Background: a pallet truck's leg holds a steered wheel, its gears and a steering motor, all open at the top. This part closes them in. Heights are from the leg's top face, lengths from the steering axis towards the truck.

- A gear of 136 mm outside diameter turns on the axis and stands 2 mm high. A 52 mm pinion at 90 mm stands as high, and the head of its screw 2.25 mm. Both run in grease.
- A 1.5 mm felt ring, 114 x 125 mm, must press lightly on the gear's face from above.
- The wheel's rollers reach 1 mm high.
- The leg is 146 mm wide round the gear, with its nose at -78 mm, and 130 mm wide beyond. The motor bay is open as far as 310 mm.
- The leg has six M4 threads for this part: 46 mm either side of the middle at -62 mm, 58 mm at 58 mm, and 55 mm at 315 mm.
- A lowered fork comes down to 9 mm. A cable conduit under it comes down to 3 mm: it runs along one side, 76 mm from the leg's middle, and turns in over the leg from 345 mm on.
- No load rests on it. Dust must stay out.
- 300 a year.

The space is 9 mm high and the gears already use 2 mm of it. A 6 mm plate leaves 3 mm under the fork, and its underside is milled 3 mm deep over the gears. That gives them 1 mm of air, and the pinion's screw 0.75 mm. The felt, glued to the pocket's ceiling, is squeezed by 0.5 mm.

Aluminium 6061-T6 mills easily and is stiff enough for a lid that carries nothing. The outline is laser-cut, and then the two round pockets are milled, 139 mm and 56 mm across. They follow the gears closely, so the grease stays near the teeth. A rim of 3.5 mm remains beside the large pocket.

The lid reaches from the nose to 330 mm, which laps 20 mm past the open bay. It keeps 3 mm from the conduit beside it, and ends 15 mm before the conduit turns in. Six countersunk M4 screws hold it, all outside the pockets, and their heads lie flush so that the fork can't catch them.

The part in CadQuery (millimetres):

```python
"""Leg lid. It shuts the gears and the motor's bay from above."""

import cadquery as cq

LEG_HALF = 65
SEAT_HALF = 73
SEAT_NOSE = 78
SEAT_R = 50
BAY_END = 330
LEG_LID_T = 6
LEG_LID_ROOM = 3
LEG_LID_SCREWS = [(x, s * y) for x, y in ((-62, 46), (58, 58), (315, 55)) for s in (-1, 1)]
LEG_M = 2
LEG_TEETH = 66
LEG_PINION_TEETH = 24
LEG_PINION_X = LEG_M * (LEG_TEETH + LEG_PINION_TEETH) / 2
CLEAR = {3: 3.4, 4: 4.5, 5: 5.5, 6: 6.6, 8: 9, 10: 11}


def lengthwise(*corners):
    """An outline that is symmetric about y = 0, from its left half."""
    return cq.Workplane("XY").polyline([*corners, *[(x, -y) for x, y in corners[::-1]]]).close()


GEAR_ROOMS = [(0, LEG_M * (LEG_TEETH + 2) + 3), (LEG_PINION_X, LEG_M * (LEG_PINION_TEETH + 2) + 4)]  # x and diameter; packed with grease


def lid_blank():
    return (
        lengthwise((-SEAT_NOSE, SEAT_HALF), (SEAT_HALF, SEAT_HALF), (2 * SEAT_HALF - LEG_HALF, LEG_HALF), (BAY_END, LEG_HALF))
        .extrude(LEG_LID_T)
        .edges("|Z").edges("not(<X or >X)").fillet(5)
        .edges("|Z and <X").fillet(SEAT_R)
        .edges("|Z and >X").fillet(3)
        .faces(">Z").workplane(origin=(0, 0, 0))
        .pushPoints(LEG_LID_SCREWS)
        .cskHole(CLEAR[4], 2 * 1.12 * 4, 90)
    )


part = lid_blank()
for x, d in GEAR_ROOMS:
    part = part.cut(cq.Workplane("XY").center(x, 0).circle(d / 2).extrude(LEG_LID_ROOM))

result = part
```
